Lower side cover for a transport robot. Datum: robot centre, x left, y rearward, z up. The same cover, turned half round, must fit the right side.

- M4 threads on top at x 237, y 0 and ±250, seats at z 179; from below at x 237, y ±152, seats at z 53.5.
- Drive wheel: 125 diameter, x 206 to 239, axle at y 36, z 62.5.
- Castors swivel at (203, ±305), sweeping a radius of 101 up to z 125; the rear tyre can rise 16. Their swivel heads, radius 29, fill z 129 to 151; the mounting plates, up to z 161, reach x 244. The rear plates rock with the tyre: their back edge, at y 339, can drop 26 and move back to y 347.
- A scanner, radius 46, stands at (235, -390). A corner guard begins at y 371.5.
- A scanner beam passes at z 188: keep everything below 186.

Stay within x 285 and 40 clear of the ground. It takes knocks from feet and trolleys, at 10 to 35 °C. 400 a year, with little money for tooling.

At 400 a year with little for tooling, I vacuum-form it from 4 mm ABS, which draws down to about 3 mm. That asks for 1.5° of draft and round edges: R10, and R20 along the bottom.

The cover is a pan 42 mm deep and 714 mm long, from y -343 beside the scanner to 371 at the guard. Its middle goes down to z 50. Towards the ends it rises in R70 arches to z 139.5, so the castors swing beneath.

A router cuts the returns. The wheel's notch is 216 mm long and centred, because on the other side the wheel lies at y -36. Over the castors the return is cut 27 mm deep at both ends, for the swivel heads, the rocking rear plates and the rising rear tyre. At the scanner's end the cut also opens the end wall up to z 172, because on the other side the rear plate rocks back through it.

Holes are 5.5 mm for M4 screws. The outer ones are 250 mm from the middle, where ABS moves about 0.5 mm in 25 °C.

CAD program (build123d, mm):

```python
"""Side cover, lying on its rim: x is the robot's y, y is the robot's z, and z = 0 lies at the robot's x 225."""

import functools
import math
from build123d import *

DRAFT = 1.5
PAN_DEPTH = 42
PAN_R = 10
PAN_WALL = 3
CLEARANCE, ARM_Z, PAN_TOP, ARCH_R, ROLL_R = 50, 139.5, 182.5, 70, 20
SIDE_SPAN, SIDE_FOOT = (-343, 371), 177
WHEEL_NOTCH, NOTCH_R = (216, 22), 6
SIDE_TOP_SCREWS, SIDE_LOW_SCREWS = (-250, 0, 250), (-152, 152)
SCREW_IN = 12  # cover screws, from the rim
PAD_WAY = (262, 345)
CLEAR = {3: 3.4, 4: 4.5, 5: 5.5, 6: 6.6, 8: 9, 10: 11}  # ISO 273, medium


def tan(degrees):
    return math.tan(math.radians(degrees))


CASTOR_NOTCH = (PAD_WAY[0], SIDE_SPAN[1] - PAN_R, 27, 172)  # in a side cover: from, to, depth, top; the rear tyre swivels in it


def turned(profile):
    """A body of revolution about z from (radius, z) corners."""
    with BuildPart() as body:
        with BuildSketch(Plane.XZ):
            Polygon(*profile, align=None)
        revolve(axis=Axis.Z)
    return body.part


def drilled(plane, points, d, depth, point=False):
    """Holes into the plane, against its normal, with a 118 degree point where they are blind."""
    tip = d / 2 / tan(59) if point else 0
    hole = turned([(0, 0), (d / 2, 0), (d / 2, -depth), (0, -depth - tip)])
    return [plane * Pos(*p) * hole for p in points]


@functools.cache
def pan_form(span, foot, inset=0, below=0):
    """A lower cover lying on its rim: x along it, y its height over the floor, z outward."""
    i = inset - below * tan(DRAFT)
    top, arm, low, side, r = PAN_TOP - i, ARM_Z + i, CLEARANCE + i, foot - i, ARCH_R + i
    with BuildPart() as form:
        with BuildSketch(Plane.XY.offset(-below)) as outline:
            Polygon((-side, low), (side, low), (side, arm), (span[1] - i, arm), (span[1] - i, top), (span[0] + i, top), (span[0] + i, arm), (-side, arm), align=None)
            fillet([v for v in outline.vertices() if abs(abs(v.X) - side) + abs(v.Y - arm) < 0.01], r)
        extrude(amount=PAN_DEPTH - inset + below, taper=DRAFT)
        fillet(form.faces().sort_by(Axis.Z)[-1].edges().sort_by(Axis.Y)[0], ROLL_R - inset)
        sharp = [e for e in form.edges() if e.center().Z > 1 and (e.center().Y > ARM_Z - 1 or abs(e.center().X) > foot - inset - 2)]
        fillet([e for e in sharp if e.center().Z > PAN_DEPTH - inset - 0.1 or e.center().Y < CLEARANCE + ROLL_R / 2 or min(abs(e.center().X - x) for x in span) < inset + 2], PAN_R - inset)
    return form.part


def pan(span, foot, top_screws, low_screws):
    outside, room = pan_form(span, foot), pan_form(span, foot, PAN_WALL, 1)
    screws = drilled(Plane.ZX.offset(PAN_TOP), [(SCREW_IN, x) for x in top_screws], CLEAR[5], 2 * PAN_WALL)  # oversize: the cover grows with heat
    screws += drilled(Plane.XZ.offset(-CLEARANCE), [(x, SCREW_IN) for x in low_screws], CLEAR[5], 2 * PAN_WALL)
    with BuildPart() as cover:
        add(outside)
        add([room, *screws], mode=Mode.SUBTRACT)
    return cover.part


shell = pan(SIDE_SPAN, SIDE_FOOT, SIDE_TOP_SCREWS, SIDE_LOW_SCREWS)
with BuildPart() as cover:
    add(shell)
    with BuildSketch(Plane.XZ.offset(-CLEARANCE)):  # room for the drive wheel
        RectangleRounded(WHEEL_NOTCH[0], 2 * WHEEL_NOTCH[1], NOTCH_R)
    extrude(amount=-3 * PAN_WALL, mode=Mode.SUBTRACT)
    near, far, deep, top = CASTOR_NOTCH
    with BuildSketch(Plane.XZ.offset(-top)):  # room for the castors' heads, and for the rear one to rock
        with Locations((-(near + far) / 2, 0), ((near + far) / 2, 0)):
            RectangleRounded(far - near, 2 * deep, NOTCH_R)
    extrude(amount=top - ARM_Z + PAN_WALL, mode=Mode.SUBTRACT)

result = cover.part
```
